Wanted: the short end piece of a robot's arm, just below the hand, 100 a year. It carries the hand's flange and the operator's fittings. Datum: the tube's upper end, where the flange's shoulder rests.

The flange is 54.5 mm across, and the tube must continue it flush. It screws in from above with an external M48 × 1 thread that reaches 6 mm down. The fittings sit on one circle 18 mm below the datum: two push buttons with M12 × 0.75 bodies at ±70°, and two connectors with M8 × 0.5 bodies, a round socket at 0° and the angled one for the hand's supply at 165°. Bearings count from the hand's thumb side, anticlockwise from above. Their bodies reach up to 9 mm in from the outside, and their leads run down inside.

The hand puts up to 80 N sideways on the tube, 265 mm above the datum. Dry rooms; the tube is in full view.

The load is small for a tube of this diameter. At the fittings it is 80 N × 283 mm = 22.6 N m, and with a 47 mm bore the plain section has about 7,100 mm³, so 3 MPa. Even with four holes in that ring, strength doesn't decide, and 6061 is enough. It turns well and anodises evenly.

The threads decide the wall. At 3.75 mm, and on a round surface, it gives the M12 × 0.75 buttons four full turns and the M8 × 0.5 connectors six, with no nuts inside. It also leaves 3.25 mm outside the M48 thread.

That thread runs 7 mm deep, 1 mm more than the flange's, so the flange seats on its shoulder before the thread runs out. But the thread sets no angle: once tight, the flange, and with it the hand, may stand at any bearing to the fittings. So before anodising, screw each flange home, cut its tube's eight holes with the flange's dowel hole, which places the hand, at 30°, and keep the two together. Mask both threads and the two faces that meet at the shoulder: a 10 µm coat grows each by about 5 µm, together some 0.02 mm along the axis, and with a 1 mm pitch that would stop the flange about 8° short. The tube is 32 mm long, which leaves 14 mm below the fittings' axis. The open bore takes all the leads. Outer edges have a 0.4 mm chamfer, which makes an even line where tube and flange meet.

With a plain lower end nothing would fasten the tube to the rest of the arm, and there it must pass on 80 N × 297 mm = 23.8 N m. So it has four countersunk holes for M3 × 8 screws, 4.5 mm above that end at 35°, 125°, 215° and 305°. The countersinks are 7.2 mm wide and set the 6.7 mm heads 0.25 mm deep, because the round surface falls away by 0.2 mm at their sides; 0.5 mm is left between them and the end's chamfer. The arm's designer is asked for a flat shoulder with a close-fitting hollow spigot, 47 mm across, 7.5 mm long and 4.5 mm thick, with four M3 threads to match. It ends 0.5 mm below the buttons' bodies. The most loaded screw then takes about 23.8 N m / 47 mm = 510 N, which an M3 bears easily. Cut these holes in the same setting as the fittings' holes, or the hand may stand at any bearing to the arm.

CAD program (CadQuery, mm):

```python
"""Arm tube. z = 0 is its lower end, so the datum, its upper end, is at z = 32. ARM_TOP and FITTINGS_Z count from the palm's base, at BASE_Z."""

import cadquery as cq

BASE_Z = 64  # palm base above the lower end of the arm's stub
NECK_L = 14
DISC_T = 6
ARM_D, ARM_FLANGE_T, ARM_BORE, ARM_THREAD, ARM_THREAD_L = 54.5, 12, 47, 48, 6
ARM_TOP = -NECK_L - DISC_T
ARM_TUBE = BASE_Z + ARM_TOP - ARM_FLANGE_T
FITTINGS_Z, BUTTONS, SOCKETS = -50, (-70, 70), (0, 165)  # bearings from +x
SPIGOT_SCREWS, SPIGOT_SCREW_Z = (35, 125, 215, 305), 4.5  # M3 screws into the arm's spigot: bearings, and height above the lower end
SCREW_CLEAR, SCREW_SUNK = 3.4, 7.2  # the countersink is 0.5 over the head, which so lies under the round surface


def arm_tube_profile():
    r, end = ARM_D / 2, ARM_TUBE - ARM_THREAD_L - 1
    return [(ARM_BORE / 2, 0), (r - 0.4, 0), (r, 0.4), (r, ARM_TUBE - 0.4), (r - 0.4, ARM_TUBE), (ARM_THREAD / 2, ARM_TUBE), (ARM_THREAD / 2, end), (ARM_BORE / 2, end)]


p = cq.Workplane("XZ").polyline(arm_tube_profile()).close().revolve(360, (0, 0), (0, 1))

for bearings, d in ((BUTTONS, 12), (SOCKETS, 8)):
    fitting = cq.Workplane("YZ", origin=(0, 0, BASE_Z + FITTINGS_Z)).circle(d / 2).extrude(ARM_D)
    for bearing in bearings:
        p = p.cut(fitting.rotate((0, 0, 0), (0, 0, 1), bearing))

mouth = ARM_D / 2 + 1  # each countersink starts 1 mm outside the tube
r, wide = SCREW_CLEAR / 2, (SCREW_SUNK + 2) / 2
screw = (
    cq.Workplane("XZ", origin=(0, 0, SPIGOT_SCREW_Z))
    .polyline([(mouth, 0), (mouth, wide), (mouth - (wide - r), r), (mouth - 6, r), (mouth - 6, 0)])
    .close()
    .revolve(360, (0, 0), (1, 0))
)
for bearing in SPIGOT_SCREWS:
    p = p.cut(screw.rotate((0, 0, 0), (0, 0, 1), bearing))
# All eight holes are cut in one setting with the flange screwed home and its dowel hole at 30 degrees

result = p
```
